The case holds the battery of a track trolley and lifts off by hand for charging.

- Battery: sealed lead-acid, 151 x 98 x 95 mm, 3.7 kg. A 10 mm rubber cushion lies before and behind it. A strap over it takes two M4 screws from below, 184 mm apart.
- The case stands in a tray, 261 x 128 mm inside. A folded mast passes 200 mm above the tray's floor.
- Front: a switch (20 mm hole) and a voltmeter (56 x 30 mm cut-out).
- One end: power socket (16.2 mm hole), fuse and vent (12.2 mm each), charging socket (8.2 mm). Their bodies reach up to 30 mm inside.
- Top: a carrying handle on two M5 screws, 124 mm apart.
- The back is open. A lid with foam 8 mm wide closes it, on two M4 screws at each end.
- Rain; 12 a year.

The battery and its two cushions need 118 mm front to back, so the closed case is 120 mm deep and the cushions are squeezed slightly. Beside the battery I leave 34 mm at each end for the strap's feet, the switch and the power socket; above it, the fuse, the vent, the charging socket and the meter have some 50 mm. That makes the case 222 x 160 mm, which clears the folded mast.

It is a tub of 1.5 mm 5052 sheet, laser cut with all its openings and folded up on four sides. The open corners are welded, since a gap would let rain in. The rim is one plain edge all round, so it sinks evenly into the lid's foam.

A 1.5 mm sheet can't hold a thread, so the handle and the lid screw into pressed-in nuts: 6.4 mm holes on top and 5.4 mm holes in the ends. The nuts have closed ends, since rain would creep in along an open thread. The sockets are on an end wall, where no rain stands on them. A dozen a year rules out a moulded box.

The part in build123d (millimetres):

```python
"""Battery case, about the middle of its front face; y runs into the case, z up."""

from collections import namedtuple
from build123d import *

PX, NX, PY, NY, PZ, NZ = (1, 0, 0), (-1, 0, 0), (0, 1, 0), (0, -1, 0), (0, 0, 1), (0, 0, -1)
DOWN = (Align.CENTER, Align.CENTER, Align.MAX)
SIDES = (-1, 1)
CLEAR = {3: 3.4, 4: 4.5, 5: 5.5, 6: 6.6, 8: 9}
CLINCH = {3: (4.2, 6.3, 1.5), 4: (5.4, 7.9, 2), 5: (6.4, 8.7, 2), 6: (8.75, 11, 4)}  # hole, body, height
CASE_T = 1.5
GASKET_T = 6
SQUEEZE = 2
Case = namedtuple("Case", "at length height depth screw_z")
BATTERY_CASE = Case((-308, -90, 180), 222, 160, 120, 50)
SOCKET_HOLE, SWITCH_HOLE = 16.2, 20  # M12 panel socket with an M16 body; round rocker switch
BATTERY_Y = BATTERY_CASE.depth / 2
STRAP_SCREW_X = 92
MAIN_SWITCH, VOLTMETER_AT, VOLTMETER = (-92, 17), (68, 54), (60, 34)
OUTLET_AT, FUSE_AT, JACK_AT, VENT_AT = (58, -2), (48, 44), (80, 50), (22, 61)  # (y, z) on the -x end
GRIP_SPAN = 124


def facing(point, out, x_dir=None):
    return Plane(point, x_dir=x_dir, z_dir=out).location


def drill(out, points, d, depth):
    """Holes that enter at points, in a face that looks along out."""
    with Locations(*[facing(p, out) for p in points]):
        Cylinder(d / 2, depth, align=DOWN, mode=Mode.SUBTRACT)


def block(xs, ys, zs, mode=Mode.ADD):
    """A box between two x, two y and two z."""
    with Locations((sum(xs) / 2, sum(ys) / 2, sum(zs) / 2)):
        Box(*(abs(b - a) for a, b in (xs, ys, zs)), mode=mode)


def across(size):
    return (-size / 2, size / 2)


def bend(centre, start, end, length, t):
    """A square bend of inside radius t about centre, from the radial direction start to end."""
    with Locations(facing(centre, Vector(start).cross(Vector(end)), start)):
        Cylinder(2 * t, length, arc_size=90, align=(Align.MIN, Align.MIN, Align.CENTER))
        Cylinder(t, length, mode=Mode.SUBTRACT)


def pan(place, length, width, height, t):
    """A sheet folded up on four sides, its underside on place; the corners close to 0.3."""
    # The corners are welded shut before coating, and drawn without the bead
    with Locations(place):
        block(across(length - 4 * t), across(width - 4 * t), (0, t))
        for s in SIDES:
            bend((s * (length / 2 - 2 * t), 0, 2 * t), NZ, (s, 0, 0), width - 4 * t, t)
            bend((0, s * (width / 2 - 2 * t), 2 * t), NZ, (0, s, 0), length - 4 * t, t)
            block((s * (length / 2 - t), s * length / 2), across(width - 2 * t - 0.6), (2 * t, height))
            block(across(length - 2 * t - 0.6), (s * (width / 2 - t), s * width / 2), (2 * t, height))


def rim_y(case):
    return case.depth - CASE_T - GASKET_T + SQUEEZE


def lid_screws(case, s, x):
    """At the end s of a case, x out from that end's outer face."""
    return [(s * (case.length / 2 + x), case.depth - 12.5, t * case.screw_z) for t in SIDES]


def tub(case):
    pan(facing((0, 0, 0), PY, PX), case.length, case.height, rim_y(case), CASE_T)
    for s in SIDES:
        drill((s, 0, 0), lid_screws(case, s, 0), CLINCH[4][0], CASE_T)


def meter_cutout(at, bezel):
    with Locations((at[0], CASE_T / 2, at[1])):
        Box(bezel[0] - 4, CASE_T, bezel[1] - 4, mode=Mode.SUBTRACT)


case = BATTERY_CASE
with BuildPart() as box:
    tub(case)
    meter_cutout(VOLTMETER_AT, VOLTMETER)
    drill(NY, [(MAIN_SWITCH[0], 0, MAIN_SWITCH[1])], SWITCH_HOLE, CASE_T)
    for spot, d in ((OUTLET_AT, SOCKET_HOLE), (FUSE_AT, 12.2), (VENT_AT, 12.2), (JACK_AT, 8.2)):
        drill(NX, [(-case.length / 2, *spot)], d, CASE_T)
    drill(PZ, [(s * GRIP_SPAN / 2, BATTERY_Y, case.height / 2) for s in SIDES], CLINCH[5][0], CASE_T)
    drill(NZ, [(s * STRAP_SCREW_X, BATTERY_Y, -case.height / 2) for s in SIDES], CLEAR[4], CASE_T)

result = box.part
```
